Water in a pool robot rises through a flat filter on top of the dirt bin. This frame carries the mesh and is lifted out by hand for rinsing.

Datum: the plane of the lugs on which it lies, at the bin's middle.
- The bin is 383 x 210 mm inside, with a waist 192 mm wide from 20 mm ahead of the middle to 32 mm behind it. Its rim is 7 mm above the lugs, which reach 7 mm inward.
- Ribs of the shell hold the frame down at 7.3 mm, over its outer edge along the sides.
- A woven PP mesh is welded underneath. A soft lip, moulded on afterwards, closes the gap to the bin.
- A sealed pod, 79 mm wide, lies 7 mm above the lugs along the middle. Beside it there is 23 mm of height. Beyond its ends, 111 to 134 mm from the bin's middle, the round ducts of the two propellers hang down to 3.4 mm above the lugs.
- The flow pushes the mesh upward; a blocked mesh may lean on the pod.
- 20,000 a year.

The mesh is PP and has to be welded on, so the frame is moulded in PP too.

Since the water pushes upward, the grid lies above the mesh and backs it. Its bars are 3 x 3 mm at a pitch of 46 mm, inside a flat band that gives the weld its width. Under a blocked mesh such thin bars bow, but after 4 mm they meet the pod. Beyond its ends the middle lengthwise bar meets the ducts after only 0.4 mm, so the grid can't be made thicker there.

An upright rim, 2 mm thick, stands on the lugs and stiffens the edge. At its top a flange reaches outward and ends 2.1 mm short of the bin's wall; that gap is left for the soft lip. The flange's top is 7 mm above the lugs, 0.3 mm below the shell's ribs.

Two upright tabs, 2.4 mm thick at the foot and reaching 20 mm above the lugs, stand 56 to 84 mm from the centre line. There they clear the pod, and two fingers can grip each of them.

The model, in build123d:

```python
"""Filter frame. A grid that backs the mesh, in a flanged rim that the shell's ribs keep down. Two tabs lift it out.
The frame stands on the lugs at z = 0. x runs from nose to tail, and x = 0 lies 5 mm ahead of the bin's middle.
BIN_TOP, FILTER_Z and FLANGE_Z are heights above the pool's floor."""

import math
from build123d import *

BIN_ENDS = (-188, 198)
BIN_Y = 106.4
BIN_TOP = 76
BIN_R = 5
BIN_WAIST = [(-39.5, BIN_Y), (-30, 101.1), (-20, 99.2), (-15, 97.4), (37, 97.4), (42, 99.2), (51, 100.8), (61, BIN_Y)]
FILTER_Z = 69
FILTER_T = 3
FILTER_PITCH = 46
FLANGE_Z = 73.8
FLANGE_INSET = 3.5
RIM_INSETS = (6.6, 8.6)
BAND_INSET = 14
GRIP_TAB_YS, GRIP_TAB_H = (56, 84), 20


def pair(shape):
    return [shape, shape.mirror(Plane.XZ)]


def pad(x0, x1, y0, y1, z0, z1, draft=1.0, r=0.0):
    """A block with these sizes at z0, which narrows toward z1 by the draft (or widens, if that is negative)."""
    if draft < 0:
        g = abs(z1 - z0) * math.tan(math.radians(-draft))
        return pad(min(x0, x1) - g, max(x0, x1) + g, min(y0, y1) - g, max(y0, y1) + g, z1, z0, -draft, r and r + g)
    with BuildPart() as part:
        with BuildSketch(Plane(((x0 + x1) / 2, (y0 + y1) / 2, z0), x_dir=(1, 0, 0), z_dir=(0, 0, z1 - z0))):
            RectangleRounded(abs(x1 - x0), abs(y1 - y0), r) if r else Rectangle(abs(x1 - x0), abs(y1 - y0))
        extrude(amount=abs(z1 - z0), taper=draft)
    return part.part.solid()


def outline(points, r=0.0):
    """A flat face with these corners, rounded to r."""
    with BuildSketch() as sketch:
        Polygon(*(points if sum(a[0] * b[1] - a[1] * b[0] for a, b in zip(points, [*points[1:], points[0]])) > 0 else points[::-1]), align=None)
        if r:
            fillet(sketch.vertices(), r)
    return sketch.sketch.face()


def along_x(face, x0, x1):
    """A face drawn in (y, z), extruded from x0 to x1."""
    return Solid.extrude(Plane.YZ.offset(x0) * face, (x1 - x0, 0, 0))


def bin_outline(inset, waist=BIN_WAIST):
    """The plan of the dirt bin, inset from the outside of its wall."""
    half = [(BIN_ENDS[0], BIN_Y), *waist, (BIN_ENDS[1], BIN_Y)]
    with BuildSketch() as sketch:
        add(outline(half + [(x, -y) for x, y in half[::-1]]))
        if inset:
            offset(amount=-inset, kind=Kind.INTERSECTION)
        fillet(sketch.vertices(), max(BIN_R - inset, 2))
    return sketch.sketch.face()


def bin_prism(inset, z0, z1, draft, waist=BIN_WAIST):
    """That plan at z0, which narrows toward z1 by the draft (or widens, if that is negative)."""
    return Solid.make_loft([Pos(0, 0, z) * bin_outline(inset + abs(z - z0) * math.tan(math.radians(draft)), waist).outer_wire() for z in (z0, z1)], ruled=True)


def filter_rim():
    """All that lies within the frame's upright rim, up to its flange; the filter's pieces stand on z = 0."""
    return bin_prism(RIM_INSETS[0], FLANGE_Z - FILTER_Z, 0, 1)


middle, top = sum(BIN_ENDS) / 2, BIN_TOP - FILTER_Z
with BuildPart() as frame:
    add([filter_rim(), bin_prism(FLANGE_INSET, FLANGE_Z - FILTER_Z, top, 1)])
    add(bin_prism(RIM_INSETS[1], FILTER_T, top, -1), mode=Mode.SUBTRACT)
    with BuildSketch() as grid:
        add(bin_outline(BAND_INSET))
        with Locations((middle, 0)):
            with GridLocations(FILTER_PITCH, 0, 7, 1):
                Rectangle(FILTER_T, 300, mode=Mode.SUBTRACT)
            with GridLocations(0, FILTER_PITCH, 1, 3):
                Rectangle(450, FILTER_T, mode=Mode.SUBTRACT)
    extrude(amount=FILTER_T, mode=Mode.SUBTRACT)
    y0, y1 = GRIP_TAB_YS
    tab = along_x(outline([(y0, -5), (y1, -5), (y1 - 2, GRIP_TAB_H), (y0 + 2, GRIP_TAB_H)], 4), middle - 2, middle + 2)
    add(pair(tab & pad(middle - 1.2, middle + 1.2, y0 - 1, y1 + 1, FILTER_T, GRIP_TAB_H + 1, 1)))

result = frame.part
```
